The tail of a robotic fish bends when gas swells one flank. Design the left flank.

Datum: front face of the trunk, on its mid-plane; s rearward, y left, z up, in mm.

- Inner face: bonded to a flat rubber sheet at y 1, which bends but can't stretch.
- Front face: bonded to a rubber plate, 47.6 × 97.6, with gas inlets of 5 mm at y 7, z 31 and 2.9 mm at y 4.5, z −39.5.
- The upper inlet bends the zone from s 0 to 84 by 45 degrees at 0.5 bar; the lower one bends s 84 to 152 by 25 degrees at 0.44 bar. Neither may feed the other.
- The chambers must stand 0.56 and 0.44 bar.
- At s 152 the whole trunk is at most 12 wide and 30 high.
- Round camera spots are bonded along the top edge, and two more along the bottom edge.
- It springs back straight when vented, in fresh water. Three a year.

A solid flank is too stiff for half a bar, and a single pocket would balloon sideways. I cut the flank into upright channels 2.5 mm wide at 5 mm pitch. The ribs between them are bonded to the sheet and tie the skin in, so the gas mostly stretches the flank lengthwise.

The front zone has 16 channels, 18.6 mm deep at first and 12.1 at last, under a skin that thins from 2.5 to 1.8 mm. A passage at mid-height links them. The rear zone has ten, fed by a passage 3.5 mm high along the belly. The front channels stop 2.5 mm above that passage, and 7.5 mm of solid silicone parts the two zones.

The front wall is closed for 3.75 mm except at the inlets, which leaves a broad face to bond. Flat strips along the top and the bottom take the camera spots.

The silicone is Shore 15A, poured into a two-part mould. All the channels open toward the inner face, so the mould's lid carries them and draws straight out.

The part in CadQuery (millimetres):

```python
"""Left half.

The hull's X points forward, its Y left, its Z up. The trunk's front face lies at x = -7, so s = -7 - x. A station is s + 153.
"""

import math
import cadquery as cq

FRONT_LENGTH = 146
TRUNK_LENGTH = 159
CONNECTOR_THICK = 7
UPPER_PORT = (7, 31)
PORT_TUBE_D = 6
TRUNK_START, TRUNK_SPLIT, TRUNK_END = FRONT_LENGTH + CONNECTOR_THICK, 237, FRONT_LENGTH + TRUNK_LENGTH
TRUNK_ROWS = [(TRUNK_START, 22.5, 47.5), (TRUNK_SPLIT, 14.4, 30), (TRUNK_END, 5, 13.5)]  # station, half width, half height at rest
BACK_FLAT = 2.2  # half the flat band along back and belly
CENTRE_THICK = 2
CHANNEL_WIDE, CHANNEL_PITCH, CHANNEL_MARGIN = 2.5, 5, 3.5  # channels, skins and passages
FRONT_CHANNELS = [158 + CHANNEL_PITCH * k for k in range(16)]
REAR_CHANNELS = [243 + CHANNEL_PITCH * k for k in range(10)]
SKIN_FIRST, SKIN_LAST = 2.5, 1.8
PASSAGE_HIGH, PASSAGE_DEEP, REAR_PASSAGE_DEEP = 5, 5, 3
BELLY_HIGH, BELLY_DEEP, BELLY_INSET = 3.5, 5, 8
RIBS = [FRONT_CHANNELS[0] + CHANNEL_PITCH * (k + 0.5) for k in range(26)]
RIDGES, CREASE = 19, 0.6


def block(xs, ys, zs):
    """A box between two values on each axis."""
    size = [abs(b - a) for a, b in (xs, ys, zs)]
    return cq.Workplane("XY").box(*size).translate((sum(xs) / 2, sum(ys) / 2, sum(zs) / 2))


def spine_x(station):
    return FRONT_LENGTH - station


def trunk_size(station):
    """Half width and half height of the trunk: parabolas through its three rows."""
    weights = [math.prod((station - b[0]) / (a[0] - b[0]) for b in TRUNK_ROWS if b is not a) for a in TRUNK_ROWS]
    return tuple(sum(w * row[i] for w, row in zip(weights, TRUNK_ROWS)) for i in (1, 2))


def belly_z(station):
    """The middle of the passage that feeds the rear channels."""
    return BELLY_INSET - trunk_size(station)[1]


FORWARD = cq.Vector(1, 0, 0)
DOWN = cq.Vector(0, 0, -1)


def half_oval(x, inner, wide, high):
    """A half oval across the hull at x, with a flat band from y = inner to BACK_FLAT at top and bottom."""
    oval = cq.Edge.makeEllipse(high, wide - BACK_FLAT, cq.Vector(x, BACK_FLAT, 0), FORWARD, DOWN, 0, 180)
    corners = [cq.Vector(x, y, z) for y, z in ((BACK_FLAT, high), (inner, high), (inner, -high), (BACK_FLAT, -high))]
    return cq.Wire.assembleEdges([oval, *(cq.Edge.makeLine(a, b) for a, b in zip(corners, corners[1:]))])


def flank_section(station, crease):
    """The left flank's half oval, and its share of the flat band on back and belly."""
    wide, high = trunk_size(station)
    return half_oval(spine_x(station), CENTRE_THICK / 2, wide - crease, high)


def flank_body():
    """The left half before its channels: a ridge from each rib to the next, fading out at both ends of the row, and a smooth end."""
    creases = [(TRUNK_START, 0), *((s, CREASE * min(1, (k + 1) / 4, (RIDGES - 1 - k) / 3)) for k, s in enumerate(RIBS[:RIDGES])), (TRUNK_END, 0)]
    ridges = [
        cq.Solid.makeLoft([flank_section(*a), flank_section((a[0] + b[0]) / 2, 0), flank_section(*b)])
        for a, b in zip(creases, creases[1:])
    ]
    return cq.Workplane(obj=ridges[0].fuse(*ridges[1:]).clean())


def channel(station):
    """One upright channel; the front ones stop a wall short of the belly passage."""
    share = min(1, (station - FRONT_CHANNELS[0]) / (FRONT_CHANNELS[-1] - FRONT_CHANNELS[0]))
    skin = SKIN_FIRST + (SKIN_LAST - SKIN_FIRST) * share
    deep, high = trunk_size(station)[0] - skin, trunk_size(station)[1] - CHANNEL_MARGIN
    x = spine_x(station)
    slot = (
        cq.Workplane("YZ", origin=(x, 0, 0))
        .newObject([half_oval(x, 0, deep, high)])
        .toPending()
        .extrude(CHANNEL_WIDE / 2, both=True)
    )
    if station < TRUNK_SPLIT:
        floor = belly_z(station) + BELLY_HIGH / 2 + CHANNEL_WIDE
        slot = slot.intersect(block((x - CHANNEL_WIDE, x + CHANNEL_WIDE), (-1, 60), (floor, floor + 120)))
    return slot


def chambers():
    """The two gas rooms of the left half, open toward the centre layer: what the mould's lid carries."""
    inner, mouth, end = CENTRE_THICK / 2, TRUNK_START - 1, REAR_CHANNELS[0] + 0.5
    floor, roof = ([(spine_x(s), belly_z(s) + up * BELLY_HIGH / 2) for s in (mouth, (mouth + end) / 2, end)] for up in (-1, 1))

    # the belly passage, from the lower port to the rear channels
    rooms = (
        cq.Workplane("XZ")
        .moveTo(*floor[0])
        .threePointArc(floor[1], floor[2])
        .lineTo(*roof[2])
        .threePointArc(roof[1], roof[0])
        .close()
        .extrude(-(inner + BELLY_DEEP))
    )
    for station in FRONT_CHANNELS + REAR_CHANNELS:
        rooms = rooms.union(channel(station))
    for group, deep in ((FRONT_CHANNELS, PASSAGE_DEEP), (REAR_CHANNELS, REAR_PASSAGE_DEEP)):
        rooms = rooms.union(block((spine_x(group[0]), spine_x(group[-1])), (0, inner + deep), (-PASSAGE_HIGH / 2, PASSAGE_HIGH / 2)))
    return rooms.union(
        block(
            (spine_x(mouth), spine_x(FRONT_CHANNELS[0])),
            (0, UPPER_PORT[0] + PORT_TUBE_D / 2),
            [UPPER_PORT[1] + up * PORT_TUBE_D / 2 for up in (-1, 1)],
        )
    )


def make_left_half():
    return flank_body().cut(chambers())


result = make_left_half()
```
